Inside a nitrogen strut, this part guides the inner end of a 50 mm steel rod in a 64 mm honed steel bore and keeps the rod from flying out. The rod ends in a 30 mm tip, 4.3 mm long, with an M16 thread in it. Gas must act on the rod's area alone, so pressure has to be equal on both sides of this part. An 8 mm gas port enters the bore 19 to 27 mm behind the barrel's mouth. With the robot's arm upright, this part's inner face lies 40 mm behind the mouth, and it moves 5 mm outward and 174 mm inward from there. If the rod is free at the 600 bar proof pressure, this part stops against the gland, whose bore is 50.2 mm. Yearly need: 300.

It slides on steel with little oil, so I turn it from phosphor bronze, with 0.08 mm of play in the bore.

Six 4 mm holes on a 55 mm circle let gas through the land. The land is 14 mm long, and ahead of it the piston narrows to a 48 mm neck. With the arm upright the land covers only the last millimetre of the gas port, and at the longest stroke it still leaves about 2 mm open.

With the rod free, 60 MPa on the rod's 1,963 mm² pulls with 118 kN. The land passes that to the gland, and the M16 screw holds the rod; a class 12.9 screw breaks at about 190 kN. Its head bears on a hardened 30 mm washer in a recess 10 mm deep, which keeps the pressure on the bronze near 118,000 / 466 = 250 MPa. A 30 mm seat, 4 mm deep, centres the rod's tip.

The model, in build123d:

```python
"""Balancer piston. z = 0 is its inner face, 40 mm behind the barrel's mouth with the arm upright; z points outward, to the mouth."""

import math
from collections import namedtuple
from build123d import *

LEAD = 0.8  # lead-in of pilots and seats
CLEARANCE = {3: 3.4, 4: 4.5, 5: 5.5, 6: 6.6, 8: 9, 10: 11, 12: 13.5, 16: 17.5, 24: 26}
WASHER = {6: (6.4, 12, 1.6), 10: (10.5, 20, 2), 12: (13, 24, 2.5), 16: (17, 30, 3)}  # ISO 7089
Z = Vector(0, 0, 1)
FLIP = Rot(180, 0, 0)


def polar(r, angle):
    return r * math.cos(math.radians(angle)), r * math.sin(math.radians(angle))


def circle_of(pcd, count, start=0):
    return [Pos(*polar(pcd / 2, start + 360 * k / count)) for k in range(count)]


def on(place, spots):
    return [place * spot for spot in spots]


def rectangle(x0, x1, y0, y1, r=0):
    return [(x0, y0, r), (x1, y0, r), (x1, y1, r), (x0, y1, r)]


def centred(length, width, r=0):
    return rectangle(-length / 2, length / 2, -width / 2, width / 2, r)


def corners(points):
    """Start, middle, end, centre and turn of the arc at each corner (x, y, radius); a sharp corner has no centre."""
    for before, point, after in zip(points[-1:] + points, points, points[1:] + points[:1]):
        p, r = Vector(point[:2]), point[2] if len(point) > 2 else 0
        u, v = (Vector(before[:2]) - p).normalized(), (Vector(after[:2]) - p).normalized()
        half, inward = math.radians(u.get_angle(v)) / 2, (u + v).normalized()
        centre = p + inward * (r / math.sin(half))
        yield p + u * (r / math.tan(half)), centre - inward * r, p + v * (r / math.tan(half)), centre if r else None, -u.cross(v).Z


def outline(points, plane=Plane.XY):
    """The face within straight sides and rounded corners."""
    bends, edges = list(corners(list(points))), []
    for (start, middle, end, centre, _), following in zip(bends, bends[1:] + bends[:1]):
        if centre is not None:
            edges.append(Edge.make_three_point_arc(start, middle, end))
        if (following[0] - end).length > 1e-6:
            edges.append(Edge.make_line(end, following[0]))
    return plane * Face(Wire(edges))


def level(z):
    return Plane.XY.offset(z)


def block(points, z0, z1, edge=0):
    """A plan outline carried from z0 to z1, with its far edge rounded."""
    solid = Solid.extrude(outline(points, level(z0)), Z * (z1 - z0))
    return solid.fillet(edge, solid.faces().sort_by(Axis.Z)[-1 if z1 > z0 else 0].edges()) if edge else solid


def taper(*stations):
    """A drafted block through (z, plan outline) stations."""
    return Solid.make_loft([outline(points, level(z)).outer_wire() for z, points in stations], ruled=True)


def section(points):
    """A half section (r, z), to be revolved about z."""
    return outline(points, Plane.XZ)


def spun(points, place=Location()):
    return place * Solid.revolve(section(points), 360, Axis.Z)


def rod(d, z0, z1, place=Location()):
    return place * Solid.make_cylinder(d / 2, z1 - z0, level(z0))


def stepped(outside, inside=()):
    """The half section of a turned piece from its outer and inner (d, z) points, both listed upward."""
    inside = inside or [(0, outside[0][1]), (0, outside[-1][1])]
    return [(d / 2, z) for d, z in [*outside, *reversed(inside)]]


def span(d, z0, z1, low=0, high=0):
    """(d, z) points of one diameter; low and high chamfer its ends, a negative chamfer opens a bore."""
    return [*([(d - 2 * low, z0)] if low else []), (d, z0 + abs(low)), (d, z1 - abs(high)), *([(d - 2 * high, z1)] if high else [])]


Hole = namedtuple("Hole", "at d depth thread pitch thread_depth reamed", defaults=(0, 0, 0, False))
Seat = namedtuple("Seat", "at d height cored mouth", defaults=(0, 0))
Pad = namedtuple("Pad", "at length width height")
Slot = namedtuple("Slot", "at length width height")  # with round ends and a lead-in
Groove = namedtuple("Groove", "at d width depth")  # in the face at its place
Undercut = namedtuple("Undercut", "at d height open", defaults=(False,))  # under metal that stays; open: the disc cutter comes in along its x
PAD_CORNER = 11
POINT = 0.3  # a drill's point, as a part of its diameter


def drilled(places, d, depth, reamed=False):
    return [Hole(place, d, depth, reamed=reamed) for place in places]


def cutter(cut):
    if isinstance(cut, Pad):
        return cut.at * block(centred(cut.length, cut.width, PAD_CORNER), 0, cut.height)
    if isinstance(cut, Slot):
        wall = [(0, 0), (cut.height - LEAD, 0), (cut.height + 0.5, LEAD + 0.5)]
        return cut.at * taper(*[(z, centred(cut.length + 2 * out, cut.width + 2 * out, cut.width / 2 + out)) for z, out in wall])
    if isinstance(cut, Undercut):
        return rod(cut.d, 0, cut.height, cut.at)
    r = cut.d / 2
    if isinstance(cut, Groove):
        return spun(rectangle(r - cut.width / 2, r + cut.width / 2, -cut.depth, 0.5), cut.at)
    if isinstance(cut, Seat):
        wall = [(r, cut.mouth - LEAD), (r + LEAD + cut.height - cut.mouth, cut.height)] if cut.mouth else [(r, cut.height)]
        return spun([(0, 0), (r, 0), *wall, (0, cut.height)], cut.at)
    mouth = [(r, -cut.thread_depth), (cut.thread / 2, -cut.thread_depth), (cut.thread / 2, 0.5)] if cut.thread else [(r, 0.5)]
    if cut.reamed:
        mouth = [(r, -LEAD), (r + LEAD + 0.5, 0.5)]
    return spun([(0, -cut.depth - POINT * cut.d), (r, -cut.depth), *mouth, (0, 0.5)], cut.at)


def machine(cuts):
    """Cuts the faces and seats, then the holes, from the piece being built."""
    for kind in (Pad, Seat, Slot, Groove, Undercut, Hole):
        tools = [cutter(cut) for cut in cuts if isinstance(cut, kind)]
        if tools:
            add(tools, mode=Mode.SUBTRACT)


BARREL_BORE = 64
ROD_D = 50
Turned = namedtuple("Turned", "outside inside cuts ground grooves", defaults=((), (), (), ()))


def turn(shape):
    """Revolves a turned shape in the piece being built."""
    revolve(section(stepped(shape.outside, shape.inside)), Axis.Z)
    for groove in shape.grooves:
        add(rod(*groove), mode=Mode.SUBTRACT)


PISTON_LENGTH = 24
PISTON_LAND = 14
PISTON_SINK = 10
ROD_TIP = 30
ROD_TIP_LENGTH = 4
PISTON_SHAPE = Turned(
    [*span(BARREL_BORE - 0.08, 0, PISTON_LAND, 1, 0.5), *span(ROD_D - 2, PISTON_LAND, PISTON_LENGTH, high=0.5)],
    [*span(WASHER[16][1] + 1, 0, PISTON_SINK, low=-0.5), *span(CLEARANCE[16], PISTON_SINK, PISTON_LENGTH - ROD_TIP_LENGTH), *span(ROD_TIP, PISTON_LENGTH - ROD_TIP_LENGTH, PISTON_LENGTH, high=-0.5)],
    drilled(on(FLIP, circle_of(55, 6)), 4, PISTON_LAND + 1))  # the gas passes, so that it acts on the rod alone
shape = PISTON_SHAPE

with BuildPart() as piece:
    turn(shape)
    machine(shape.cuts)

result = piece.part
```
